Ten posts on each take-out tool hold suction cups and sprue grippers above the frame, and a setter adjusts them by hand. With 250 tools a year, 2,500 are needed.

Datum: a point on the post's centre line, 3.7 mm below the pivot bolt.

- Below, a foot with a rounded ear, 12 or 14.5 mm in radius, takes two M4 bolts, 13 mm apart on a 35° slant. The upper bolt, at 5.3 mm across and 3.7 mm up, is the pivot. The foot has an arc slot of its own for the lower bolt, which runs at least 12° each way from that slant. The post must lean at least 10° each way.
- Above, a cup bracket or gripper holder lies flat on the post with two M4 bolts side by side, 13 mm apart. It must move 45 mm in height, from 38 mm up.
- M4 washers are 9 mm across.
- Worst load: 19 N along the post, 23.5 mm off its middle plane, with 4.7 N sideways at 190 mm.
- The cup should move by little more than 1 mm under the side load.

Everything that meets this post lies flat on it, so it can be a flat blank: laser cut from 3.04 mm S355 and zinc plated, with no bend.

It is 27 mm wide and 107 mm long. The lower end is round, 12 mm in radius, to match the smaller ear. It has a 4.5 mm pivot hole and a 24° arc slot of 13 mm radius for the second bolt. The foot's slot gives the lean both ways; this one adds up to 24° one way.

Twin slots above give the height setting. They are 5.5 mm wide and 13 mm apart, with 49.5 mm between the centres of their ends; 9 mm washers cover them.

At its weakest the post keeps 16 mm of width. The moment is 19 x 23.5 + 4.7 x 190 = 1,340 N mm, and the stress 1,340 / (16 x 3.04² / 6) = 54 MPa. Stiffness sets the thickness, not strength: 1.9 mm sheet would bend four times as far.

CAD program (CadQuery, mm):

```python
"""Upright."""

import math

import cadquery as cq

CLEAR = {4: 4.5, 5: 5.5}
PAIR = 13  # between the two screws of every bracket
THICK = 3.04
EAR_R, OBLIQUE, SWING = 12, 35, 12  # the round ear, the slant of its two bolts, and half the arc slot's swing about the upper one
EAR_PIVOT = (PAIR / 2 * math.cos(math.radians(OBLIQUE)), PAIR / 2 * math.sin(math.radians(OBLIQUE)))
UPRIGHT_W, UPRIGHT_H, UPRIGHT_R, UPRIGHT_NECK = 27, 95, 8, 25
TWIN_SLOT_W, SLOT_LOW, SLOT_HIGH = 5.5, 38, 87.5


def polar(radius, angle):
    return radius * math.cos(math.radians(angle)), radius * math.sin(math.radians(angle))


def swivel_holes(start, end):
    """A pivot hole at the origin, and the arc slot for the second bolt between two bearings."""
    inner, outer = PAIR - CLEAR[4] / 2, PAIR + CLEAR[4] / 2
    middle = (start + end) / 2
    slot = (
        cq.Workplane("XY")
        .moveTo(*polar(inner, start))
        .threePointArc(polar(inner, middle), polar(inner, end))
        .tangentArcPoint(polar(outer, end), relative=False)
        .threePointArc(polar(outer, middle), polar(outer, start))
        .tangentArcPoint(polar(inner, start), relative=False)
        .close()
        .extrude(THICK, both=True)
    )
    return cq.Workplane("XY").circle(CLEAR[4] / 2).extrude(THICK, both=True).union(slot)


def twin_slots(start, end):
    return (
        cq.Workplane("XY")
        .center(0, (start + end) / 2)
        .rarray(PAIR, 1, 2, 1)
        .slot2D(end - start + TWIN_SLOT_W, TWIN_SLOT_W, 90)
        .extrude(THICK, both=True)
    )


upright = (
    cq.Workplane("XY")
    .moveTo(-EAR_R, 0)
    .threePointArc((0, -EAR_R), (EAR_R, 0))
    .lineTo(EAR_R, UPRIGHT_NECK - 3)
    .lineTo(UPRIGHT_W / 2, UPRIGHT_NECK)
    .lineTo(UPRIGHT_W / 2, UPRIGHT_H)
    .lineTo(-UPRIGHT_W / 2, UPRIGHT_H)
    .lineTo(-UPRIGHT_W / 2, UPRIGHT_NECK)
    .lineTo(-EAR_R, UPRIGHT_NECK - 3)
    .close()
    .extrude(THICK / 2, both=True)
    .edges("|Z and >Y")
    .fillet(UPRIGHT_R)
    .edges("|Z")
    .edges(cq.selectors.BoxSelector((-UPRIGHT_W, 1, -THICK), (UPRIGHT_W, UPRIGHT_NECK + 1, THICK)))
    .fillet(3)
    .cut(twin_slots(SLOT_LOW, SLOT_HIGH))
    .cut(swivel_holes(180 + OBLIQUE - 2 * SWING, 180 + OBLIQUE).translate((*EAR_PIVOT, 0)))
)

result = upright
```
